A rotor arm on a folding drone must click into its open and folded positions and stay there. This is the spring that does it. One part has to serve arms that fold either way; 400,000 a year.

Origin on the arm's pivot axis, x pointing out through the notch, z from mid-height of the notches.

- Arm root: 12.2 mm across, with two notches 0.6 mm deep and 4.5 mm high. Their flanks suit a round nose of 0.7 mm radius.
- Post: at x 9.7, y 10.8, diameter 3.35 mm with three crush ribs out to 3.48. Shoulder at z −3.7; the cover above is at z 3.9.
- Fixed round rib: its near side offers support at x 13.0, y 3.2.

The rotor's reaction pushes the open arm toward folding with up to 9.2 N mm. The root may have 0.1 mm of play, which must not rattle. The user moves the arm by hand, thousands of times.

The spring has to give way by the notch's depth each time, for thousands of clicks, so I injection mould it in acetal, which springs back well and slides on the root.

An eye presses onto the post, and two leaves run from it. The inner leaf carries a nose of 0.7 mm radius. As moulded, the nose reaches 0.2 mm deeper than the notch, so it still presses after the root's 0.1 mm of play. Between notches it is lifted 0.8 mm. The outer leaf leans on the fixed rib and keeps the eye from turning on its post.

Both leaves taper from 1.6 mm near the eye to 0.9 mm at the tip, which spreads the bending along them. The crotch between them has a 1.6 mm radius, since a sharp corner would crack there first.

The part is 7.4 mm high and symmetrical about mid-height, so it turns over for the other fold. Click torque and fatigue are to be tested.

CAD program (CadQuery, mm):

```python
"""Detent."""

import math
import cadquery as cq

FINE_DRAFT = 0.5  # leaves, eye and bore
DETENT_H = 7.4
DETENT_BORE = 3.4
DETENT_R, DETENT_T, DETENT_TIP_T, DETENT_WEB, DETENT_CROTCH_R = 6.4, 1.6, 0.9, 1, 1.6
DETENT_NOSE, DETENT_NOSE_H, DETENT_DEPTH, DETENT_PRELOAD = 0.7, 4, 0.6, 0.2
DETENT_EYE, DETENT_HEEL = (DETENT_R + DETENT_T + DETENT_BORE / 2, 10.8), (DETENT_R + 2 * DETENT_T + DETENT_BORE, 3.2)
ROOT_R = 6.1


def lean(height, draft=FINE_DRAFT):
    return abs(height) * math.tan(math.radians(draft))


(eye_x, eye_y), (heel_x, heel_y) = DETENT_EYE, DETENT_HEEL
crotch_y, nose_top = eye_y - DETENT_BORE / 2 - DETENT_WEB, DETENT_NOSE_H / 2
nose_x = ROOT_R - DETENT_DEPTH - DETENT_PRELOAD

outline = (
    cq.Workplane("XY")
    .moveTo(DETENT_R, eye_y)
    .lineTo(DETENT_R, -1.1)
    .lineTo(DETENT_R + DETENT_TIP_T, -1.1)
    .lineTo(DETENT_R + DETENT_T, crotch_y)
    .lineTo(heel_x - DETENT_T, crotch_y)
    .lineTo(heel_x - DETENT_TIP_T, heel_y - 1)
    .lineTo(heel_x, heel_y - 1)
    .lineTo(heel_x, eye_y)
    .threePointArc((eye_x, eye_y + heel_x - eye_x), (DETENT_R, eye_y))
    .close()
)
crotch = cq.selectors.BoxSelector((DETENT_R, crotch_y - 0.05, -1), (heel_x, crotch_y + 0.05, 1))
plan = cq.Sketch().face(outline.val()).vertices(crotch).fillet(DETENT_CROTCH_R).reset()

# drafted leaves, with a straight band at mid-height
leaves = cq.Workplane("XY").placeSketch(plan).extrude(DETENT_H / 2, taper=FINE_DRAFT)
band = cq.Workplane("XY").placeSketch(plan).extrude(nose_top - 0.5)

nose = cq.Workplane("XY").center(nose_x + 1, 0).slot2D(2, 2 * DETENT_NOSE).extrude(nose_top - 0.5)
nose_tip = (
    cq.Workplane("XY", origin=(nose_x + 1, 0, nose_top - 0.5))
    .slot2D(2, 2 * DETENT_NOSE)
    .extrude(0.5, taper=45)
)

eye_r = (DETENT_BORE + 0.07) / 2
eye = cq.Solid.makeCone(eye_r - lean(DETENT_H / 2), eye_r, DETENT_H / 2, cq.Vector(eye_x, eye_y, 0), cq.Vector(0, 0, 1))

result = (
    leaves.union(band)
    .union(nose)
    .union(nose_tip)
    .cut(cq.Workplane(obj=eye))
    .mirror("XY", union=True)
)
```
